A turnstile's rotor should seek rest at every third of a turn, and pushing it off should take 10 to 30 N at 269 mm from the axis, either way. This disc does that, one per gate, 400 a year. It sits on a 28 mm shaft with two keys 8 mm wide that stand 3 mm proud, at 60° and 180° from the direction of a sprung roller. The roller is 19 mm across and 11 mm wide, and is pressed toward the shaft with 250 N at rest, rising to about 350 N when it has moved out 16 mm. On the opposite side an equal roller drives a damper and presses with some 310 N as the rotor comes home. The design life is 5 million passages, with little grease.

The push sets the lift. A mean 300 N through 16.3 mm, spread over 60°, is 4.7 N·m, or about 17 N at 269 mm. So there are three lobes. The hollows lie 24.4 mm from the axis and the tips 40.7 mm, with flanks that rise evenly between them, so the push stays steady.

The hollows have an 11 mm radius, just over the roller's 9.5 mm, so the roller settles at one place. The tips are rounded to 4 mm. With three lobes, a tip stands opposite every hollow, and the damper's roller climbs one just as the rotor comes to rest.

Rolling contact for millions of passages asks for a hard skin on a tough core: 16MnCr5, 9.53 mm thick, blanked by laser, milled on the flanks and case-hardened. Three 6.6 mm holes under the lobes hold it for milling. The keyways also point at lobes, where there is most metal.

CAD program (FreeCAD, mm):

```python
"""Centring cam."""

from math import cos, radians, sin, sqrt
import FreeCAD as App
import Part
from FreeCAD import Vector

THIRDS = (0, 120, 240)
SHAFT_D = 28
KEY_B = 8
KEYWAY = 3.3
KEY_ANGLES = (60, 180)
CAM_T = 9.53
CAM_LOW = 23
CAM_HIGH = 41
CAM_HOLLOW = 11
CAM_NOSE = 4
FIXTURE_R, FIXTURE_D, DISC_BORE = 27, 6.6, SHAFT_D + 0.04
Z = Vector(0, 0, 1)


def polar(r, angle):
    return Vector(r * cos(radians(angle)), r * sin(radians(angle)), 0)


FIXTURE_PLACES = [polar(FIXTURE_R, a + 60) for a in THIRDS]


def cam_outline():
    """Three lobes that rise evenly from their hollows, so the spring centres the rotor firmly."""
    middle = (CAM_LOW + CAM_HIGH) / 2
    flank = Part.Arc(polar(CAM_LOW, 0), polar(middle, 30), polar(CAM_HIGH, 60)).toShape().Curve
    c, r = flank.Center, flank.Radius

    # the hollow's centre lies on the x axis, outside the flank
    hollow = Vector(c.x + sqrt((r + CAM_HOLLOW) ** 2 - c.y ** 2), 0, 0)
    foot = c + (hollow - c) * (r / (r + CAM_HOLLOW))

    # the nose's centre lies on the lobe's axis, inside the flank
    axis = polar(1, 60)
    along = c.dot(axis)
    reach = along + sqrt((r - CAM_NOSE) ** 2 - (c.dot(c) - along ** 2))
    shoulder = c + (axis * reach - c) * (r / (r - CAM_NOSE))

    low_foot = Vector(foot.x, -foot.y, 0)
    low_shoulder = Vector(shoulder.x, -shoulder.y, 0)
    next_shoulder = App.Rotation(Z, 120).multVec(low_shoulder)
    third = [
        Part.Arc(low_shoulder, polar(middle, -30), low_foot).toShape(),
        Part.Arc(low_foot, Vector(hollow.x - CAM_HOLLOW, 0, 0), foot).toShape(),
        Part.Arc(foot, polar(middle, 30), shoulder).toShape(),
        Part.Arc(shoulder, polar(reach + CAM_NOSE, 60), next_shoulder).toShape(),
    ]
    return Part.Wire([e.rotated(Vector(), Z, a) for a in THIRDS for e in third])


outline = cam_outline()
t = CAM_T

disc = Part.Face(outline).extrude(Vector(0, 0, t))
disc = disc.cut(Part.makeCylinder(DISC_BORE / 2, t))

keyway = Part.makeBox(SHAFT_D / 2 + KEYWAY, KEY_B, t, Vector(0, -KEY_B / 2, 0))
for a in KEY_ANGLES:
    disc = disc.cut(keyway.rotated(Vector(), Z, a))

# held by these for milling
for place in FIXTURE_PLACES:
    disc = disc.cut(Part.makeCylinder(FIXTURE_D / 2, t, place))

result = disc.removeSplitter()
Part.show(result)
```
